Two of these members tie the left and right halves of a tracked mower's chassis together near the rear. Each is welded between two flat steel faces, 840 mm apart and 8 mm thick. Their centre lines lie 200 mm above the ground and 106 mm apart.

On a 45° bank the lower track may take the whole side force, 1,940 N at the ground. Count on 400 N m of bending at a member's end, with no help from the other.

Keep 150 mm clear above the ground. The floor of a box lies at 240 mm. A fuel cock hangs midway between the two members and needs 45 mm.

It is washed, muddy and knocked by stones. We need 800 a year.

The load can come from either side and the frame also twists, so a closed square section suits better than an angle or channel. Stock 50 × 50 × 3 mm tube in S235 only has to be sawn square to 840 mm.

With its rounded corners the section modulus is about 7,800 mm³. The 400 N m then give 51 MPa, well under the steel's 235 MPa, which leaves room for the welds and for shocks.

The size also fits the space. The underside is 175 mm above the ground, 25 mm better than asked. The top at 225 mm stays 15 mm below the box. Between the two tubes 56 mm remain for the fuel cock.

There are no holes or end cuts, so a tube can go in either way round.

The part in CadQuery (millimetres):

```python
"""Cross tube, lying along y. The origin is its middle, 200 mm above the ground; z is up."""

import cadquery as cq

PLATE = 4  # side plates, beams and brackets
SIDE_Y = 432  # outer face of a side plate
INNER_Y = SIDE_Y - PLATE
TUBE = 50
TUBE_WALL = 3
DOUBLER_T = 8
CROSS_TUBE_L = 2 * (INNER_Y - DOUBLER_T)
w = TUBE
h = TUBE
wall = TUBE_WALL
length = CROSS_TUBE_L

bore = (
    cq.Workplane("XZ")
    .rect(w - 2 * wall, h - 2 * wall)
    .extrude(length / 2, both=True)
    .edges("|Y")
    .fillet(wall)
)

result = (
    cq.Workplane("XZ")
    .rect(w, h)
    .extrude(length / 2, both=True)
    .edges("|Y")
    .fillet(2 * wall)
    .cut(bore)
)
```
